A slide on the front of a pipe shear locks the blade's pivot pin; the thumb pushes it aside to change blades. Datum: the slide's stud, x along the 1.8 mm release travel, z up from the body's face. Sizes in mm.

- Pin at (-8.5, 1.0), 5.96 diameter, with a 4.0 neck from z = 0.2 to 2.7. It enters from below with a coned end and must snap in.
- Stud 4.0 diameter, knurled, with a 6.5 flange from z = 0.1 to 1.1. It stands up through the catch to z = 14.0. The catch is carried by it.
- Two springs, 2.5 across and 5.8 long, lie along x at y = ±6.5, from x = -4.9 to 0.9, rising to z = 1.3. Behind each stands a body lug, x = 1 to 3, 2.4 wide, 1.3 high. The lugs also stop the return.

A push on the pin presses the catch toward the body with 150 N. Wet, gritty thumbs. 60,000 a year.

The catch has to slide on painted metal without grease, carry a small lip and be pleasant to push. Injection-moulded PA6 does all three in one piece, in red so the user finds it.

A 1.6 mm lip forks round the pin's neck with a notch of 2.15 mm radius. It overlaps the pin's shoulder by about 4.7 mm², so 150 N gives 32 MPa. At full travel the lip clears the pin. Below, a cone opens the notch to 2.9 mm radius, so the entering pin cams the catch back.

The bore is 0.08 mm smaller than the stud and grips its knurl inside a 6.8 mm high hub. A recess under the hub takes the flange, with 0.15 mm of room around it, and sits on its top.

The two wings make the catch 22 mm long and house the spring rooms. Each room is 7.9 mm long: one end pushes its spring, and the other meets the lug when the catch returns. The top is dished from 4.8 to 3.7 mm for the thumb.

CAD program (FreeCAD, mm):

```python
"""Thumb catch. z = 0 is its underside, 0.2 above the body's face.

CHEEK_Z (the body's face), CATCH_Z and COLLAR_Z are heights above the shear's middle plane.
STUD_AT is the stud's place from the blade pin, in the shear's own axes; CATCH_TURN turns them to the catch's.
"""

import math

import FreeCAD as App
import Part
from FreeCAD import Vector

DRAFT = 1.5
CHEEK_Z = 12.5
BLADE_PIN_D = 6
STUD_AT = (7, -5)
CATCH_TURN = -29
CATCH_Z = 12.7
TURN = math.radians(-CATCH_TURN)
PIN_AT = (
    -(STUD_AT[0] * math.cos(TURN) - STUD_AT[1] * math.sin(TURN)),
    -(STUD_AT[0] * math.sin(TURN) + STUD_AT[1] * math.cos(TURN)),
)
CATCH = [(-6.5, -10), (1.8, -11), (4.9, -7.5), (4.9, 7.5), (1.8, 11), (-6.5, 10)]
CATCH_R = 1
WING_H, DISH_H, DISH_R, BOSS_R, BOSS_H = 4.8, 3.7, 56, 4.5, 6.8
STUD_D = 4
STUD_GRIP = 0.08
COLLAR_D = 6.5
COLLAR_H = 1
LIP_T, LIP_W, LIP_REACH, LEAD_IN = 1.6, 5.8, 1.1, 0.8  # the lip forks round the groove of the blade pin
WING_AT = 6.5
WING_ROOM = (-4.9, 3, 2.8, 1.4)
BLADE_PIN_R, GROOVE_R = (BLADE_PIN_D - 0.04) / 2, 2  # the groove is the pin's neck
COLLAR_Z = CHEEK_Z + 0.1


def box(long, wide, at):
    """The corners of a rectangle centred on at, counterclockwise."""
    x, y = long / 2, wide / 2
    return [(at[0] + dx, at[1] + dy) for dx, dy in ((-x, -y), (x, -y), (x, y), (-x, y))]


def disc(r, at, z0, z1, angle=DRAFT):
    """A disc drawn from z0 to z1, narrowing by the draft angle."""
    height = abs(z1 - z0)
    end_r = r - height * math.tan(math.radians(angle))
    return Part.makeCone(r, end_r, height, Vector(at[0], at[1], z0), Vector(0, 0, z1 - z0))


def slab(corners, r, z0, z1, angle=DRAFT):
    """A counterclockwise outline, its corners rounded by r, drawn from z0 up to z1, narrowing by the draft angle."""
    axis = Vector(0, 0, 1)
    rise = Vector(0, 0, z1 - z0)
    end_r = r - (z1 - z0) * math.tan(math.radians(angle))
    points = [Vector(x, y, z0) for x, y in corners]
    rounds, starts, ends = [], [], []
    for i, point in enumerate(points):
        # outward normals of the sides before and after the corner
        n1 = (point - points[i - 1]).cross(axis).normalize()
        n2 = (points[(i + 1) % len(points)] - point).cross(axis).normalize()
        centre = point - (n1 + n2) * (r / (1 + n1.dot(n2)))
        start = (centre + n1 * r, centre + n1 * end_r + rise)
        starts.append(start)
        ends.append((centre + n2 * r, centre + n2 * end_r + rise))
        edge = Part.LineSegment(start[0], start[1]).toShape()
        rounds.append(edge.revolve(centre, axis, math.degrees(n1.getAngle(n2))))
    # each rounded corner is followed by the side after it, so the rims run in order
    faces = []
    for i, (low, high) in enumerate(ends):
        next_low, next_high = starts[(i + 1) % len(starts)]
        faces.append(rounds[i])
        faces.append(Part.Face(Part.makePolygon([low, next_low, next_high, high, low])))
    caps = []
    for z in (z0, z1):
        rim = [e for f in faces for e in f.Edges if abs(e.CenterOfMass.z - z) < 1e-6]
        caps.append(Part.Face(Part.Wire(rim)))
    return Part.Solid(Part.Shell(faces + caps))


def round_top(solid, r):
    top = max(solid.Faces, key=lambda f: f.CenterOfMass.z)
    return solid.makeFillet(r, top.Edges)


def catch_outside():
    wings = round_top(slab(CATCH, CATCH_R, 0, WING_H), 0.4)
    dish = Part.makeCylinder(DISH_R, 20, Vector(-10, 0, DISH_H + DISH_R), Vector(1, 0, 0))
    boss = round_top(disc(BOSS_R, (0, 0), 1, BOSS_H), 0.5)
    lip_at = (PIN_AT[0] + LIP_REACH + LIP_W / 2, PIN_AT[1])
    return (
        wings.cut(dish)
        .fuse(boss)
        .fuse(slab(box(LIP_W, LIP_W, lip_at), 0.4, 0, LIP_T))
        .removeSplitter()
        .cut(disc(BLADE_PIN_R + 0.3, PIN_AT, WING_H, LIP_T))
        .cut(disc(GROOVE_R + 0.15, PIN_AT, LIP_T, 0))
    )


def catch_inside():
    """The stud's bore and collar, a room for each spring, and a lead-in for the blade pin."""
    near, far, wide, high = WING_ROOM
    inside = Part.makeCylinder((STUD_D - STUD_GRIP) / 2, BOSS_H)
    for side in (-1, 1):
        room_at = ((near + far) / 2, side * WING_AT)
        inside = inside.fuse(slab(box(far - near, wide, room_at), 0.4, 0, high, 0.5))
    return (
        inside
        .fuse(disc(COLLAR_D / 2 + 0.15, (0, 0), 0, COLLAR_Z + COLLAR_H - CATCH_Z))
        .fuse(disc(GROOVE_R + 0.1 + LEAD_IN, PIN_AT, 0, LIP_T - 0.4, 35))
        .removeSplitter()
    )


result = catch_outside().cut(catch_inside()).removeSplitter()
Part.show(result)
```
